- Two of these, back to back, form the rim of a small crawler wheel.
- Tyre: 7 x 1.75 inch with an inner tube. Its beads sit at a radius of 46 mm, their outer faces 17 mm from the wheel's middle plane.
- The tube is pumped full of a liquid at 2.5 bar, which then sets. I estimate that 2 kN pushes the halves apart meanwhile.
- The wheel must come off its hub whole, tyre still filled.
- Hub: spigot 21.8 mm, flange 46 mm across, six M5 screws on a 34 mm circle. The hub's clamped length is 10 mm for the pair.
- A 6 mm valve stem leaves the tube in the middle plane and bends out sideways.
- Wheel torque to 12 N m; sewage, grit, kerbs.
- Volume: 1,920 a year.

At 1,920 a year a two-plate mould pays, and one shape serves both halves. I use nylon with 30% glass for stiffness and for knocks.

The disc is 5 mm thick, half the clamped length. The rim wall and the outer flange are about 3 mm. The tyre seat widens from a radius of 45 to 46.5 over 17 mm, which is draft for the mould and a wedge for the bead. The flange reaches a radius of 53 to hold the bead.

Six 5.5 mm holes match the hub. Four 4.5 mm holes at a radius of 34, outside the hub's flange, take M4 bolts that hold the halves together off the hub, 500 N each. The 2 kN acts on the flange, about 15 mm outside that circle, and bends the disc to about 35 MPa on average.

A 9 mm slot, tapered by 3 degrees, runs outward from a radius of 24 and lets the valve through either half.

The part in OpenSCAD (millimetres):

```openscad
// Rim half.

$fn = 96;
eps = 0.01;

CLEARANCE_4 = 4.5;  // ISO 273, medium
CLEARANCE_5 = 5.5;
RIM_SEAT_R = 45;
RIM_LIP_R = 53;
RIM_HALF_W = 20;
RIM_WALL = 3;
VALVE_SLOT = 9;
// for a filling pressure of 2.5 bar in the tyre
RIM_DISC = 5;
RIM_SCREW_R = 17;
RIM_SCREWS = 6;
// bolts that hold the halves of a filled wheel together off its hub, 500 N each
RIM_TIE_R = 34;
RIM_TIES = 4;
HUB_SPIGOT_D = 22;
HUB_FLANGE_D = 46;

RIM_FLARE = 1.5;
RIM_DISH = [
    [RIM_LIP_R - 0.05, RIM_HALF_W, 1],
    [RIM_SEAT_R - RIM_WALL + 1.8, RIM_HALF_W, 3.5],
    [RIM_SEAT_R - RIM_WALL + 0.3, RIM_DISC, 2]
];
RIM_HALF = concat(
    [
        [HUB_SPIGOT_D / 2 + 0.05, 0],
        [RIM_SEAT_R, 0],
        [RIM_SEAT_R + RIM_FLARE, RIM_HALF_W - RIM_WALL, 1],
        [RIM_LIP_R, RIM_HALF_W - RIM_WALL]
    ],
    RIM_DISH,
    [[HUB_SPIGOT_D / 2, RIM_DISC]]
);

function unit(v) = v / norm(v);
function xy(p) = [p[0], p[1]];

// Points of the arc that rounds the corner at here.
function arc(before, here, after, r, steps = 24) =
    let (
        back = unit(before - here),
        on = unit(after - here),
        half = acos(back * on) / 2,
        centre = here + unit(back + on) * r / sin(half),
        turn = sign(cross(-back, on)),
        start = atan2(-back[1], -back[0]) - 90 * turn
    )
    [for (i = [0 : steps])
        let (a = start + turn * (180 - 2 * half) * i / steps)
        centre + r * [cos(a), sin(a)]];

// A polygon through the corners. A third number rounds the corner.
module outline(corners) {
    n = len(corners);
    polygon([
        for (k = [0 : n - 1])
            let (c = corners[k])
            for (p = len(c) > 2
                    ? arc(xy(corners[(k + n - 1) % n]), xy(c), xy(corners[(k + 1) % n]), c[2])
                    : [c])
                p
    ]);
}

module ring_of(radius, count, start = 0) {
    for (k = [0 : count - 1])
        rotate([0, 0, start + 360 * k / count])
            translate([radius, 0, 0])
                children();
}

module bore(diameter, depth) {
    translate([0, 0, -eps])
        cylinder(d = diameter, h = depth + 2 * eps);
}

module valve_slot(radius = 3, taper = 3) {
    height = RIM_DISC + 0.5;
    hull()
        for (x = [HUB_FLANGE_D / 2 + 1 + radius, RIM_LIP_R - radius],
             y = [-1, 1] * (VALVE_SLOT / 2 - radius))
            translate([x, y, -eps])
                cylinder(
                    r1 = radius + eps * tan(taper),
                    r2 = radius - height * tan(taper),
                    h = height + eps
                );
}

difference() {
    rotate_extrude($fn = 360)
        outline(RIM_HALF);
    valve_slot();
    ring_of(RIM_SCREW_R, RIM_SCREWS, 180 / RIM_SCREWS)
        bore(CLEARANCE_5, RIM_DISC);
    ring_of(RIM_TIE_R, RIM_TIES, 180 / RIM_TIES)
        bore(CLEARANCE_4, RIM_DISC);
}
```
